Clamped between two flat steel plates, this disc holds a motor's shaft when the power is off. About the shaft's axis, it slides on a hub with ten straight teeth, 3.4 mm wide, 20 mm across at the root and 24 at the tip, their corners rounded to 0.5 mm at both. The plates have 25.5 mm bores and press with 316 N; open, they stand 4.2 mm apart, and the disc then spins between them at up to 5000 rpm. Three 7 mm pillars stand round it on a 30 mm radius. It must hold 3 N m even when glazing has lowered its friction from 0.35 to 0.25. It runs dry, and 20,000 are wanted a year.

The whole disc is made of resin-bonded lining, so there is no carrier plate to bond. It is pressed hot from a weighed charge, faced to thickness and broached.

The pillars leave a circle of 53 mm, and the disc takes 51. If its whole face rubbed, the mean radius would be 19.8 mm and the glazed disc would hold only 3.1 N m. So both faces are relieved by 0.3 mm inside 42 mm. The rim alone rubs, at 23.3 mm, and holds 316 × 2 × 0.25 × 23.3 = 3.7 N m glazed, and 5.1 N m at a friction of 0.35.

A thickness of 4 mm leaves 0.2 mm free when the brake is open. The toothed bore has 0.04 mm of play a flank, so that the disc slides; each tooth carries about 47 N at 5.1 N m. Lead-ins of 0.3 mm help it onto the hub.

The part in build123d (millimetres):

```python
"""Friction disc."""

import math
from build123d import *

LINING_T = 4
LINING_D, LINING_ID, LINING_RELIEF = 51, 42, 0.3  # only the rim rubs, at a mean radius of 23.3
SPLINES, SPLINE_ROOT_D, SPLINE_TIP_D, SPLINE_W, SPLINE_PLAY, SPLINE_LEAD = 10, 20, 24, 3.4, 0.04, 0.3  # the play is at each flank, and lets the disc rock 0.4 degrees on its hub


def figure(points, plane=Plane.XY):
    """A closed sketch through (x, y) corners; a third number rounds that corner."""
    with BuildSketch(plane) as flat:
        Polygon(*[p[:2] for p in points], align=None)
        for radius in sorted({p[2] for p in points if len(p) > 2}):
            spots = [Vector(p[:2]) for p in points if p[2:] == (radius,)]
            fillet([v for v in flat.vertices() if any((Vector(v) - spot).length < 1e-6 for spot in spots)], radius)
    return flat.sketch


def section(points):
    """Half the section of a round piece, through (radius, z) corners."""
    return figure(points, Plane.XZ)


def spline_outline(play):
    with BuildSketch() as flat:
        Circle(SPLINE_ROOT_D / 2 + play)
        with PolarLocations(SPLINE_TIP_D / 2 - 2 + play, SPLINES):
            Rectangle(4, SPLINE_W + 2 * play)
        fillet(flat.vertices(), 0.5)
    return flat.sketch


top = LINING_T

outer, inner, low, high = LINING_D / 2, LINING_ID / 2, LINING_RELIEF, LINING_T - LINING_RELIEF
with BuildPart() as disc:
    revolve(section([(0, low), (inner - low, low), (inner, 0), (outer - 0.07, 0), (outer, LINING_T / 2), (outer - 0.07, top), (inner + top - LINING_T, top), (inner - low, high), (0, high)]), axis=Axis.Z)
    extrude(spline_outline(SPLINE_PLAY), amount=top, mode=Mode.SUBTRACT)
    chamfer([e for e in disc.edges() if e.bounding_box().size.Z < 1e-3 and math.hypot(*tuple(e @ 0.5)[:2]) < SPLINE_TIP_D / 2 + 1], SPLINE_LEAD)

result = disc.part
```
